We need 200 arms a year to carry a tilting sensor stage from a round bar. Datum: the bar's axis, and the face that lies against the column. X runs along the arm, Y across it.

The bar is 29.94 mm in diameter over the 15 mm of length that you may use. A 5 mm dowel, 20 mm long, enters from +Y at half that length and goes 15 mm into the bar.

The stage is an arc centred on X 172, Y -60, between radii 80 and 102 mm. Its back lies 5 mm from the datum face and its front 15 mm. In the back is a groove at radius 90, 12 mm wide and 3 mm deep, with 45 degree flanks. It slides through 90 degrees and is held by an M5 screw at X 108.4, Y 3.6, whose tip stops 2 mm above the datum face. Its edge scale needs an index line.

The sensor weighs 10 N, at most 172 mm to the side of the bar. The arm works outdoors.

The arm guides the arc on a curved rib at radius 90 with 45 degree flanks. The head under the arc is 4.5 mm thick, 0.5 mm clear of its back, and the 3 mm rib stops 0.5 mm short of the groove's root. So only the flanks bear, and the screw pulls out all play. Head and rib together give 7.5 mm of thread, of which the screw uses 5.5.

I mill it from 40 × 15 mm 6061-T6 flat bar and anodise it. The full thickness ends in a step at radius 102.2, just clear of the arc's rim and flush with its front, and the index line is engraved there.

The hub has 5 mm of wall round a 30 mm bore. The sensor's torque is 10 × 0.172 = 1.7 Nm, or 115 N on the dowel at 15 mm radius, which is little. A window between hub and head leaves two 5 mm rails and saves weight.

The model, in CadQuery:

```python
"""Sensor arm. The origin is on the bore, the head lies toward +X and its rib faces +Z."""

from math import cos, radians, sin
import cadquery as cq

M5 = 5
BORE, BORE_CHAMFER = 30, 0.5
PIN_D = 5
DETECTOR_UP, DETECTOR_OFF = 172, -60  # from the cross bar, along and across the arm
ARC_IN, ARC_R, ARC_OUT, ARC_T = 80, 90, 102, 10
ARC_SWEEP = 90
GROOVE_W, GROOVE_DEPTH = 12, 3  # flanks at 45 degrees
ARM_W, ARM_T, ARM_L, ARM_CORNER_R = 40, 15, 146, 2
ARM_WINDOW_W, ARM_WINDOW_R, ARM_WINDOW_CORNER_R = 30, 112, 3
GUIDE_GAP = 0.5  # only the rib's flanks bear
HEAD_T = ARM_T - ARC_T - GUIDE_GAP
RIB_W = GROOVE_W + 2 * GUIDE_GAP
STEP_R = ARC_OUT + 0.2  # the arc's rim runs clear of the step that carries the index line
DETECTOR = (DETECTOR_UP, DETECTOR_OFF)
INDEX_ANGLE = 180 - ARC_SWEEP / 2
STAGE_SCREW = (
    DETECTOR_UP + ARC_R * cos(radians(INDEX_ANGLE)),
    DETECTOR_OFF + ARC_R * sin(radians(INDEX_ANGLE)),
)
TICK_DEPTH = 0.2
ARM_INDEX_L = 12


def tick(length):
    """An engraved line from the origin along +X, in the face z = 0."""
    return cq.Workplane("YZ").polygon(4, 2 * TICK_DEPTH).extrude(length)


def arm_outline(top_r, thickness):
    """The arm, cut off by a circle about the detector."""
    return (
        cq.Workplane()
        .moveTo(0, -ARM_W / 2)
        .lineTo(ARM_L, -ARM_W / 2)
        .lineTo(ARM_L, ARM_W / 2)
        .lineTo(0, ARM_W / 2)
        .threePointArc((-ARM_W / 2, 0), (0, -ARM_W / 2))
        .close()
        .extrude(thickness)
        .cut(cq.Workplane().moveTo(*DETECTOR).circle(top_r).extrude(thickness))
        .edges("|Z")
        .filter(lambda e: e.Center().x > ARM_W)
        .fillet(ARM_CORNER_R)
    )


def arm_window():
    boss = cq.Workplane().circle(ARM_W / 2).extrude(ARM_T)
    return (
        cq.Workplane()
        .box(ARM_L, ARM_WINDOW_W, ARM_T, centered=(False, True, False))
        .cut(boss.rotate((0, 0, 0), (0, 0, 1), 180))
        .cut(cq.Workplane().moveTo(*DETECTOR).circle(ARM_WINDOW_R).extrude(ARM_T))
        .edges("|Z")
        .fillet(ARM_WINDOW_CORNER_R)
    )


rib = (
    cq.Workplane("XZ", origin=(DETECTOR_UP, DETECTOR_OFF, 0))
    .polyline(
        [
            (ARC_R - RIB_W / 2, HEAD_T),
            (ARC_R + RIB_W / 2, HEAD_T),
            (ARC_R + RIB_W / 2 - GROOVE_DEPTH, HEAD_T + GROOVE_DEPTH),
            (ARC_R - RIB_W / 2 + GROOVE_DEPTH, HEAD_T + GROOVE_DEPTH),
        ]
    )
    .close()
    .revolve(360, (0, 0), (0, 1))
    .intersect(arm_outline(ARC_IN, ARM_T))
)

arm = (
    rib.union(arm_outline(ARC_IN, HEAD_T))
    .union(arm_outline(STEP_R, ARM_T))
    .cut(arm_window())
    .cut(cq.Workplane().circle(BORE / 2).extrude(ARM_T))
    .edges("%CIRCLE")
    .filter(lambda e: abs(e.radius() - BORE / 2) < 1e-6)
    .chamfer(BORE_CHAMFER)
)
arm = arm.cut(cq.Workplane().moveTo(*STAGE_SCREW).circle(M5 / 2).extrude(ARM_T))
arm = arm.cut(
    cq.Workplane("ZX", origin=(0, ARM_W / 2, ARM_T / 2)).circle(PIN_D / 2).extrude(-ARM_W / 2)
)  # for the dowel
arm = arm.cut(
    tick(ARM_INDEX_L + 1)
    .translate((STEP_R - 1, 0, ARM_T))
    .rotate((0, 0, 0), (0, 0, 1), INDEX_ANGLE)
    .translate((DETECTOR_UP, DETECTOR_OFF, 0))
)

result = arm
```
